- Purpose: drive a micrometer's thimble from a finger-turned shell, and slip when the gauge's faces meet the work.
- Shell bore: 17 mm, greased, smooth.
- Thimble channel inside it: 16 mm across and 3.5 mm long, closed at the rear by a cap.
- Drive point on the thimble: a hole 3.2 mm across and 3.5 mm deep, parallel to the axis and centred 7.0 mm from it. The hole breaks through the channel's surface.
- Slip torque when closing: about 13 N mm. When opening, the drive must grip harder, so that a tight gauge can be released.
- It slips at each measurement, up to 500 times a shift.
- Fitted from the rear before the shell slides over it.
- Quantity: 4,000 a year.

A single curled strip does both jobs. It hugs the shell's bore over 300° and ends in a rolled bead that sits in the thimble's hole. When closing, drag winds the curl smaller and it slips. When opening, drag spreads it and it grips.

The material is stainless spring strip 301, 0.3 mm thick and 3 mm wide, formed on a multi-slide. The gap between channel and bore is 0.5 mm, so the strip has 0.2 mm left to move inward. Its width leaves 0.25 mm at each side of the channel.

The bead is bent through 270° at 1.2 mm inside radius, four times the thickness. That makes it 3.0 mm across, 0.2 mm less than its hole. Short flats of 0.4 mm join the bends and finish the ends.

The shape drawn is the fitted one. The curl is formed more open, so that it presses outward. The slip torque is to be tested with the chosen grease.

The part in CadQuery (millimetres):

```python
"""Friction spring."""

import math

import cadquery as cq

SHELL_BORE = 17
STRIP_T = 0.3
FRICTION_SPRING = (STRIP_T, 3, [0.4, (300, SHELL_BORE / 2 - STRIP_T), 0.4, (270, 1.2), 0.4])  # greased, it slips at about 13 N mm: 6 for drag, 7 N on the work


def strip(t, width, steps):
    """A bent strip that starts along X on z = 0; a positive bend turns up."""
    # x, z and heading along the outer face, with a midpoint for each bend
    stations = [(0, 0, 0), (steps[0], 0, 0)]
    for (angle, radius), flat in zip(steps[1::2], steps[2::2]):
        x, z, start = stations[-1]
        r = radius + t
        cx, cz = x - r * math.sin(start), z + r * math.cos(start)
        for turn in (angle / 2, angle):
            a = start + math.radians(turn)
            stations.append((cx + r * math.sin(a), cz - r * math.cos(a), a))
        x, z, a = stations[-1]
        stations.append((x + flat * math.cos(a), z + flat * math.sin(a), a))

    outer = [(x, z) for x, z, a in stations]
    inner = [(x - t * math.sin(a), z + t * math.cos(a)) for x, z, a in stations]

    # out along the outer face, back along the inner one
    profile = cq.Workplane("XZ").moveTo(*inner[0])
    for side in (outer, inner[::-1]):
        profile = profile.lineTo(*side[0]).lineTo(*side[1])
        for mid, end, flat_end in zip(side[2::3], side[3::3], side[4::3]):
            profile = profile.threePointArc(mid, end).lineTo(*flat_end)
    return profile.close().extrude(width / 2, both=True)


result = strip(*FRICTION_SPRING)
```
